- Closes the water tank of a combined dust and water drawer, in clear ABS, and carries the dust lid. It must never leak into the dust.
- Datum: floor z 0, robot's centre, x rearward, mm.
- Drawer's rim at z 57: front x 54, sides y ±80, rear arc of radius 175.3; walls 2 thick. The dust opening stays free: x 58 to 120, y -76 to 53.
- Dust lid: underside z 60, with 1.5 mm foam below it. Hinge axis x 128, z 61.6; knuckles 5.8 wide at y -50 and 26; knurled 1.96 mm pins.
- Filler plug for a 16 mm hole at (148, -45).
- A 5 mm soft tube crosses the tank's front wall (x 122.2 to 123.8 at the rim) at y 66, z 51.5, in a notch open at the top. It leads to the pump's room, which drains through the floor; a wall at y 55.2 to 56.8 parts that room from the dust.
- A sprung latch pushes up with 2.2 N; its 12 mm wide hook passes at x 167.6 to 172. The latch stands in a dry well, whose 1.6 mm walls rise to the rim and part it from the water: outside, x 154.6 and y ±17.4.

A weld all round is the only seal the owner cannot disturb, so the cover is the same clear ABS as the drawer. It is a 2 mm plate, and short tongues under its edge sit just inside the tank's wall to locate it for welding. The weld is ultrasonic, and under a flat plate it would melt in patches and leak. So a pointed ridge, 0.6 mm wide and 0.4 mm high, runs under the plate along the middle of each wall that the weld seals, and round the latch's well; it melts away into the joint.

The tube's notch would be the leak. A tongue hangs down into it and closes on the tube with half of a 4.6 mm hole, so the 5 mm tube is squeezed all round. The weld doesn't reach the tongue's sides and feet, and if they merely touched the notch, a full tank would seep past them into the pump's room. So they stand back from it by 0.1 mm, and adhesive fills the gap: lay a light-curing bead in the notch before the cover goes on, and cure it through the clear ABS after welding.

The top at z 59 leaves 1 mm under the lid, which presses the 1.5 mm foam by a third. Two cheeks, 4 mm thick, stand outboard of the lid's knuckles with 0.2 mm of play. Their 1.93 mm holes grip the pins, and two slides form them.

A slot passes the latch's hook, and the plate's underside is the latch's upper stop.

The part in CadQuery (millimetres):

```python
"""Tank cover."""

import math
import cadquery as cq

SIDES = (-1, 1)  # left, right
DRAFT = 0.8
PIN_SEAT = 1.93
BIN_X = 54
BIN_Y = 80
BIN_R = 175.3
BIN_Z = (11, 57)
TANK_X, PUMP_ROOM_Y, COVER_T = 122, 55, 2
COVER_Z = BIN_Z[1] + COVER_T
LID_HINGE = (128, 61.6)
LID_KNUCKLES = (-50, 26)
FILL, FILL_D = (148, -45), 16
PUMP_Y = 66
PUMP_Z = 46.5
NOZZLE_OFFSET = 5
TUBE_SEAT = 4.6
GLUE_GAP = 0.1  # between the tongue and the tube's notch
WELD_RIDGE = (0.6, 0.4)  # wide, high; melts away in the ultrasonic weld
WELD_DRAFT = 30
LATCH_X = (157, 172)
LATCH_W = 30
LATCH_HOOK_X = 167.6
LATCH_HOOK_W = 12


def rounded_block(x0, x1, y0, y1, r, z, height, draft=0):
    outline = cq.Sketch().rect(x1 - x0, y1 - y0).vertices().fillet(r)
    return (
        cq.Workplane("XY", origin=((x0 + x1) / 2, (y0 + y1) / 2, z))
        .placeSketch(outline)
        .extrude(height, taper=draft)
    )


def bin_block(inset, z, height, draft=0):
    """The bin's outline, extruded from z; its sides lean in on the way."""
    disc = (
        cq.Workplane("XY", origin=(0, 0, z))
        .circle(BIN_R - inset)
        .extrude(height, taper=draft)
        .rotate((0, 0, 0), (0, 0, 1), 180)  # keeps the seam off the rear wall
    )
    half = BIN_Y - inset
    return disc.intersect(
        rounded_block(BIN_X + inset, 200, -half, half, 4 - min(inset, 2), z, height, draft)
    )


def weld_ridge():
    """The lines along the middle of the walls that the weld seals; they pass round the latch's well, which is open to the rear."""
    half, high = WELD_RIDGE[0] / 2, WELD_RIDGE[1]
    lean = high * math.tan(math.radians(WELD_DRAFT))
    root, tip = BIN_Z[1], BIN_Z[1] - high
    x, y = TANK_X + 1, PUMP_ROOM_Y + 1

    def section(at):
        return [(at - half, root), (at + half, root), (at + half - lean, tip), (at - half + lean, tip)]

    tank_wall = cq.Workplane("XZ").polyline(section(x)).close().extrude(90, both=True)
    pump_wall = cq.Workplane("YZ").polyline(section(y)).close().extrude(x)

    well_x0 = LATCH_X[0] - 1.6
    well_x, well_l, well_w = (well_x0 + 200) / 2, 200 - well_x0, LATCH_W + 3.2
    well_wall = (
        cq.Workplane("XY", origin=(well_x, 0, root))
        .rect(well_l + 2 * half, well_w + 2 * half)
        .extrude(-high, taper=WELD_DRAFT)
    )
    well = (
        cq.Workplane("XY", origin=(well_x, 0, tip))
        .rect(well_l - 2 * half + 2 * lean, well_w - 2 * half + 2 * lean)
        .extrude(high, taper=WELD_DRAFT)
    )

    rooms = (
        bin_block(1 + half - lean, tip, high, WELD_DRAFT)
        .cut(tank_wall)
        .cut(pump_wall)
        .cut(well_wall)
    )
    return bin_block(1 - half, root, -high, WELD_DRAFT).cut(rooms).cut(well)


def locating_tongues():
    top = BIN_Z[1]
    x0, y0 = TANK_X + 2.2, LATCH_W / 2 + 4
    sides = (
        cq.Workplane("XY", origin=(0, 0, top))
        .pushPoints([((x0 + 200) / 2, side * (y0 + 90) / 2) for side in SIDES])
        .rect(200 - x0, 90 - y0)
        .extrude(-1.5)
    )
    return bin_block(2.15, top, -1.5).cut(bin_block(3.4, top, -1.5)).intersect(sides)


def tube_tongue():
    """Fills the notch through which the suction tube is laid in, but for a gap at its sides and feet."""
    z, top = PUMP_Z + NOZZLE_OFFSET, BIN_Z[1]
    gate = (
        cq.Workplane("YZ", origin=(TANK_X - 1, 0, 0))
        .polyline([
            (PUMP_Y - 3.6 + GLUE_GAP, z + GLUE_GAP),
            (PUMP_Y + 3.6 - GLUE_GAP, z + GLUE_GAP),
            (PUMP_Y + 3.9 - GLUE_GAP, top),
            (PUMP_Y - 3.9 + GLUE_GAP, top),
        ])
        .close()
        .extrude(4)
    )
    seat = cq.Workplane("YZ", origin=(TANK_X - 1, PUMP_Y, z)).circle(TUBE_SEAT / 2).extrude(4)
    slab = (
        cq.Workplane("XY", origin=(TANK_X + 1, PUMP_Y, top))
        .rect(1.7, 20)
        .extrude(PUMP_Z - top, taper=DRAFT)
    )
    return gate.cut(seat).intersect(slab)  # squeezes the suction tube all round


def hinge_cheeks():
    x, z = LID_HINGE
    r, foot_r, drop = 2.3, 4, 20
    # the flanks are drawn taut from the knuckle to a wider circle below it
    nz = (foot_r - r) / drop
    nx = math.sqrt(1 - nz**2)
    cheek = (
        cq.Workplane("XZ")
        .moveTo(x + foot_r * nx, z - drop + foot_r * nz)
        .lineTo(x + r * nx, z + r * nz)
        .threePointArc((x, z + r), (x - r * nx, z + r * nz))
        .lineTo(x - foot_r * nx, z - drop + foot_r * nz)
        .close()
        .extrude(100, both=True)
    )
    slabs = (
        cq.Workplane("XY", origin=(0, 0, COVER_Z - 0.5))
        .pushPoints([(x, y + side * 5.1) for y, side in zip(LID_KNUCKLES, SIDES)])
        .rect(20, 4)
        .extrude(70 - COVER_Z + 0.5, taper=1)
    )
    pin = cq.Workplane("XZ").moveTo(x, z).circle(PIN_SEAT / 2).extrude(100, both=True)
    return cheek.intersect(slabs).cut(pin)


def make_tank_cover():
    top = BIN_Z[1]
    dust_mouth = rounded_block(BIN_X + 4, TANK_X - 2, 4 - BIN_Y, PUMP_ROOM_Y - 2, 2, top, COVER_T)
    fill = cq.Workplane("XY", origin=(*FILL, top)).circle(FILL_D / 2).extrude(COVER_T)
    hook_x0, hook_x1 = LATCH_HOOK_X - 0.15, LATCH_X[1] + 0.2
    hook = (
        cq.Workplane("XY", origin=((hook_x0 + hook_x1) / 2, 0, top))
        .rect(hook_x1 - hook_x0, LATCH_HOOK_W + 0.6)
        .extrude(COVER_T)
    )
    return (
        bin_block(0, top, COVER_T)
        .cut(dust_mouth)
        .cut(fill)
        .cut(hook)
        .union(weld_ridge())
        .union(locating_tongues())  # tongues that locate it for welding
        .union(tube_tongue())
        .union(hinge_cheeks())
    )


result = make_tank_cover()
```
